Each wheel of a robot base stands on a fixed axle with a 15 mm shank, which must slide in from the side and come out again in minutes; this block holds it. The cable of the wheel's motor runs inside the shank, and its two plugs, 11.5 x 5.2 and 13.9 x 4.5 mm, must pass through the block ahead of it. With the axle's centre as datum, the 3 mm floor of the chassis has its top 22 mm below, and a cross member rests 15 mm above. A steel plate, 37 x 14 x 10 mm, comes up through the floor and is pressed with 12 kN into a flat on the shank, 6.2 below centre, by two M6 screws 12.5 to each side. The wheel puts up to 800 N on the axle, 97 mm outboard of the block's middle, and 15 N m of torque. Make 1,200 a year, for outdoor use.

The axle needs a long, exact bore, so I mill the block from 6061 in one piece and ream it 15 H7. A split clamp would hold the torque by friction alone.

The bore is 46 mm long. The wheel's 800 N × 97 mm = 78 N m becomes a couple about 31 mm apart, or 2.5 kN at each end; half of the 800 N itself adds 0.4 at the mouth. Spread over some 15 x 15 mm, that is 13 MPa. The plate's 12 kN presses the bore's roof harder, with up to 57 MPa over its own 14 mm, against a yield of 240.

From beneath, a pocket with 0.5 mm round the plate ends 1 mm above it, so the plate bears on the axle and never on the block. The M6 threads are in the block itself, which keeps the 12 kN within it and off the floor.

A tongue 19 mm wide and 2.5 deep drops into a window of the floor and squares the block. Four M5 threads below and four above, each 13 deep, join floor and cross member. The bore's outer mouth is chamfered to lead the shank in. The plugs go through before it, one after the other: the larger is √(13.9² + 4.5²) = 14.6 mm across its corners, which leaves 0.4 in the bore.

The model, in CadQuery:

```python
"""Axle saddle. The axle slides in from +x, and the torque plate comes up through the floor into the pocket. The bore, H7, lets the motor's plugs through."""

import cadquery as cq

TYRE_R = 125
AXLE_Z = TYRE_R
SHEET_T = 3
TUB_Z = 100
FLOOR_TOP = TUB_Z + SHEET_T
SADDLE_L = 46
SADDLE_W = 42
SADDLE_R = 2
SADDLE_CHAMFER = 0.5
SADDLE_UNDER, SADDLE_OVER = AXLE_Z - FLOOR_TOP, 15  # from the axle's centre
SADDLE_SCREW_X, SADDLE_SCREW_Y, SADDLE_THREAD_L = 16, 14, 13
TONGUE_W = 19
TONGUE_H = 2.5
TORQUE_PLATE_L = 37
TORQUE_PLATE_W = 14
TORQUE_SCREW_Y = 12.5
POCKET_PLAY, CLAMP_GAP = 0.5, 1  # round the torque plate, and above it
AXLE_D = 15
AXLE_FLAT_Y = 6.2
COARSE = {2: 0.4, 3: 0.5, 4: 0.7, 5: 0.8, 6: 1}
SIDES = (-1, 1)


def four(x, y):
    """A place and its mirror images."""
    return [(sx * x, sy * y) for sx in SIDES for sy in SIDES]


SADDLE_HOLES = four(SADDLE_SCREW_X, SADDLE_SCREW_Y)
TORQUE_HOLES = [(0, s * TORQUE_SCREW_Y) for s in SIDES]

bottom = -SADDLE_UNDER - TONGUE_H
tongue = cq.Workplane("XY", origin=(0, 0, bottom)).box(
    TONGUE_W, SADDLE_W, TONGUE_H, centered=(True, True, False)
)
pocket = (
    cq.Workplane("XY", origin=(0, 0, bottom))
    .slot2D(TORQUE_PLATE_L + 2 * POCKET_PLAY, TORQUE_PLATE_W + 2 * POCKET_PLAY, 90)
    .extrude(CLAMP_GAP - AXLE_FLAT_Y - bottom)
)
saddle = (
    cq.Workplane("XY", origin=(0, 0, -SADDLE_UNDER))
    .rect(SADDLE_L, SADDLE_W)
    .extrude(SADDLE_UNDER + SADDLE_OVER)
    .edges("|Z")
    .fillet(SADDLE_R)
    .union(tongue)
    .cut(pocket)
    .edges("<Z or >Z")
    .chamfer(SADDLE_CHAMFER)
)
saddle = saddle.copyWorkplane(cq.Workplane("YZ", origin=(SADDLE_L / 2, 0, 0))).cskHole(
    AXLE_D, AXLE_D + 2 * SADDLE_CHAMFER, 90
)
saddle = (
    saddle.copyWorkplane(cq.Workplane("XY", origin=(0, 0, SADDLE_OVER)))
    .pushPoints(TORQUE_HOLES)
    .hole(6)  # M6
    .copyWorkplane(cq.Workplane("XY", origin=(0, 0, SADDLE_OVER)))
    .pushPoints(SADDLE_HOLES)
    .cboreHole(5 - COARSE[5], 5, SADDLE_THREAD_L)  # M5
)
lower_threads = (
    cq.Workplane("XY", origin=(0, 0, -SADDLE_UNDER))
    .pushPoints(SADDLE_HOLES)
    .circle(2.5)
    .extrude(SADDLE_THREAD_L)  # M5
)

result = saddle.cut(lower_threads)
```
